Under each pole of a circuit breaker, a rocker made of two like plates turns a link's downward push into the upward push that closes the contacts. Design the plate; lengths are from its pivot.

- Pivot: 12 mm pin in two lugs, 35 mm apart inside. A hub 20 mm across and 24 mm long stands between the plates.
- Contact rod: 12 mm pin at 80 mm on one side.
- Link: 12 mm pin at 90 mm on the other side, in line. Rod end and link are each 23 mm wide and work between the plates.
- Opening spring: 8 mm pin at 40 mm, on the link's side.
- Closed, each plate takes 1,220 N from the rod, 1,260 N from the link and 390 N from the spring, plus the closing blow.
- It swings about 5.5° each way from level. Floor and shelf are 29 mm below and above the pivot.
- The pins of both plates must line up.
- 12,000 a year; 10,000 operations.

Each plate is a beam on a central pivot, so it is deepest there and tapers toward both ends. It is 36 mm high at the pivot and 24 mm at the eyes, which leaves 6 mm of steel round the end pins.

Between the 23 mm wide parts inside and the lugs outside there are 6 mm on each side. A 5 mm plate fills that with 0.5 mm of play on both faces. At the pivot's hole the stress is 1,220 N x 80 mm / 1,040 mm³ = 94 MPa. S355 carries this with room for the closing blow. The spring's 8 mm hole lies where the bending is already lower.

Laser cutting suits a flat outline with four holes, and one blank serves both sides. The two plates are welded to their hub first, and only then are the holes reamed in line, so welding distortion can't put the pins askew. Zinc plating comes last. At the ends of the swing the eyes stay 8 mm clear of floor and shelf.

The part in build123d (millimetres):

```python
"""Rocker."""

import math
from functools import cache
from build123d import *

def polar(centre, radius, angle):
    return Vector(centre) + Vector(radius, 0).rotate(Axis.Z, angle)


def heading(start, end):
    return math.degrees(math.atan2(end.Y - start.Y, end.X - start.X))


ZERO = Vector(0, 0)
ROD_ARM = 80
LINK_ARM = 90
SPRING_ARM = 40
PIN_D = 12
PLATE_T = 5
EYE_R = 12
DOWEL_BORE = 8


def taper(start, r0, end, r1):
    """Two round ends and the tangents between them."""
    start, end = Vector(start), Vector(end)
    way, flank = heading(start, end), math.degrees(math.acos((r0 - r1) / (end - start).length))
    with BuildSketch() as sketch:
        with BuildLine():
            first = ThreePointArc(*(polar(start, r0, way + a) for a in (flank, 180, -flank)))
            second = ThreePointArc(*(polar(end, r1, way + a) for a in (-flank, 0, flank)))
            Line(first @ 1, second @ 0)
            Line(second @ 1, first @ 0)
        make_face()
    return sketch.sketch


@cache
def make_rocker():
    with BuildPart() as rocker:
        with BuildSketch():
            for arm in (-ROD_ARM, LINK_ARM):
                add(taper(ZERO, 18, (arm, 0), EYE_R))
            with Locations((-ROD_ARM, 0), (0, 0), (LINK_ARM, 0)):
                Circle(PIN_D / 2, mode=Mode.SUBTRACT)
            with Locations((SPRING_ARM, 0)):
                Circle(DOWEL_BORE / 2, mode=Mode.SUBTRACT)
        extrude(amount=PLATE_T)
    return rocker.part


result = make_rocker()
```
